- In a small outrunner motor, this ring holds the magnets and closes their magnetic circuit.
- Datum: the motor's mounting face, z upward.
- Fourteen magnets, poles alternating, are glued inside it. Each is 5 mm wide and 7 mm high, from z = 6 to 13. Their outer faces lie on a 30.44 mm circle, and the field in the air gap is about 1.12 T.
- Above, a spigot of 30.46 mm enters the ring from z = 11.5 to a shoulder at z = 14.5. Fourteen notches in its rim, 5.05 mm wide and up to z = 13, take the magnets' upper ends and set their pitch. The shoulder is 33 mm across. The joint is glued.
- Turns at up to 21,500 rpm with 0.3 N m.
- Open to damp air.
- 4,000 a year.

Half of each magnet's flux returns through the ring to the next magnet: 1.12 T × 2.5 × 7 mm = 19.6 µWb. The ring must carry that without deep saturation, so it is mild steel, which takes about 1.7 T comfortably.

I take the full width of the shoulder, which gives a 1.25 mm wall, and a height of 8.5 mm from the magnets' lower edge to the shoulder. The section is 10.6 mm², so the field is 1.8 T before leakage and an estimated 1.65 T after it. A 1 mm wall would see a quarter more.

The 30.5 mm bore leaves a thin, even film for the adhesive on both magnets and spigot. Spinning is no problem: 7,850 × 35.8² is 10 MPa from the ring's own mass.

It is turned from tube, which wastes less than bar, then nickel plated against rust. The outer edges have 0.2 mm chamfers.

The model, in CadQuery:

```python
"""Flux ring."""

import cadquery as cq

STATOR_Z = 6
BELL_D = 33
RING_TOP = 14.5
RING_WALL = 1.25  # carries half of each magnet's flux to its neighbour
RING_ID = BELL_D - 2 * RING_WALL


ring = (
    cq.Workplane("XY", origin=(0, 0, STATOR_Z))
    .circle(BELL_D / 2)
    .extrude(RING_TOP - STATOR_Z)
    .edges("%CIRCLE")
    .chamfer(0.2)
    .faces(">Z")
    .workplane()
    .hole(RING_ID)
)

result = ring
```
